On each rotor of a camera quadcopter, this piece clamps the propeller's hub, 19 mm in diameter, on to the motor while 18 N of lift and 0.55 N m of torque act on it. The 4 mm motor shaft stands 2.4 mm above the hub, and two M3 countersunk screws with 6.72 mm heads, 12 mm apart across the shaft, must sit flush; alternative propellers have their two screws 15 mm apart, a quarter turn round, where the heads may stand proud. The motor's seat for the propeller is 18 mm in diameter and is tapped M3 only for the pair 12 mm apart. The aircraft flies outdoors and needs 8,000 of these a year.

A rotor must stay balanced, so the cap is a round disc turned from bar, with its holes in opposite pairs. Aluminium 6061-T6 is light and takes the screw heads without creeping; anodising protects it outdoors.

It is 3 mm thick. The countersinks go 1.8 mm deep and leave 1.2 mm of straight hole beneath. The 4.1 mm bore centres the cap on the shaft, whose end stays 0.6 mm below the top.

The diameter follows from the screw heads, which reach 9.36 mm from the centre. A disc of the hub's own 19 mm would leave only 0.14 mm outside them. At 21 mm, with a 0.6 mm chamfer, about 0.5 mm remains on the top face.

The second pair of holes, 15 mm apart, has countersinks of only 4.4 mm, since full ones would break through the rim. Screws there stand about 1.2 mm proud. In this motor they find no thread, and none can be added: an M3 hole 7.5 mm from the centre would reach 9 mm, the very edge of the seat. Before an alternative propeller is fitted, the motor must be changed for one tapped M3 at 15 mm.

CAD program (build123d, mm):

```python
"""Propeller cap."""

from build123d import *

CLEAR_M3 = 3.2
PROP_PCD = 12
CAP_D, CAP_T, CAP_EDGE, CAP_BORE, CAP_SINK, CAP_SPARE_PCD, CAP_SPARE_SINK = 21, 3, 0.6, 4.1, 6.72, 15, 4.4
UP = (Align.CENTER, Align.CENTER, Align.MIN)

with BuildPart() as cap:
    Cylinder(CAP_D / 2, CAP_T, align=UP)
    chamfer(cap.edges().group_by(Axis.Z)[-1], CAP_EDGE)
    with Locations((0, 0, CAP_T)):
        Hole(CAP_BORE / 2)
        with PolarLocations(PROP_PCD / 2, 2):
            CounterSinkHole(CLEAR_M3 / 2, CAP_SINK / 2, counter_sink_angle=90)
        with PolarLocations(CAP_SPARE_PCD / 2, 2, 90):  # for propellers with 15 mm hole spacing
            CounterSinkHole(CLEAR_M3 / 2, CAP_SPARE_SINK / 2, counter_sink_angle=90)

result = cap.part
```
